- Eighty of these a year join folding rotor arms to the hub of a drone.
- The arm's nylon root, 16 mm wide, turns between two nylon cheeks. Each cheek is 6.8 mm thick; they stand 16.4 mm apart, 30 mm over their outer faces.
- All three bores are reamed to 4 mm and lie in line.
- In flight the root pulls across the pin with 346 N, and each cheek takes half.
- The arm is folded by hand a few times a day. The pin must not work out under vibration, yet must come out for an arm change.
- Outdoors, dry and dusty, with no regular greasing.

Bending decides the diameter, not shear. Each cheek's 173 N acts 11.6 mm from the middle and each half of the root's load 4 mm from it, so the moment is 173 × 7.6 = 1,315 N·mm. At 3.96 mm diameter that is 216 MPa, just under the 240 MPa or so at which soft 303 yields. A 3 mm pin would see about 500 MPa and bend.

Stainless 303 turns well and needs no coating in the field. The pin is turned from bar:

- Diameter 3.96 mm, for 0.04 mm of play in the reamed bores.
- A head 7 mm across and 1.2 mm high stops it on one side.
- A groove for a 3.2 mm E-clip starts 30.35 mm under the head, so the clip never squeezes the cheeks. The clip comes off with pliers.
- A 0.4 mm chamfer on the tip finds the three bores.

CAD program (build123d, mm):

```python
"""Hinge pin."""

from build123d import *

CUT = Mode.SUBTRACT
PIN_D, LEG_PIN_D, PIN_PLAY, PIN_GRIP = 4, 6, 0.04, 30  # hinge pins of arms and legs
PIN_BRIM, PIN_HEAD_H, PIN_TIP, PIN_FLOAT = 1.5, 1.2, 1.5, 0.35
CLIPS, CLIP_PLAY = {PIN_D: (3.2, 0.6, 7), LEG_PIN_D: (5, 0.7, 11)}, 0.05  # DIN 6799 by its pin: groove, thickness, outside
d = PIN_D

(groove_d, clip_t, _), head = CLIPS[d], d / 2 + PIN_BRIM
groove, r = -PIN_GRIP - PIN_FLOAT, (d - PIN_PLAY) / 2
end = groove - clip_t - CLIP_PLAY - PIN_TIP
with BuildPart() as pin:
    with BuildSketch(Plane.XZ):
        Polygon((0, end), (r - 0.4, end), (r, end + 0.4), (r, 0), (head, 0), (head, PIN_HEAD_H - 0.3), (head - 0.3, PIN_HEAD_H), (0, PIN_HEAD_H), align=None)
        with Locations((groove_d / 2, groove)):
            Rectangle(1, clip_t + CLIP_PLAY, align=(Align.MIN, Align.MAX), mode=CUT)
    revolve(axis=Axis.Z)

result = pin.part
```
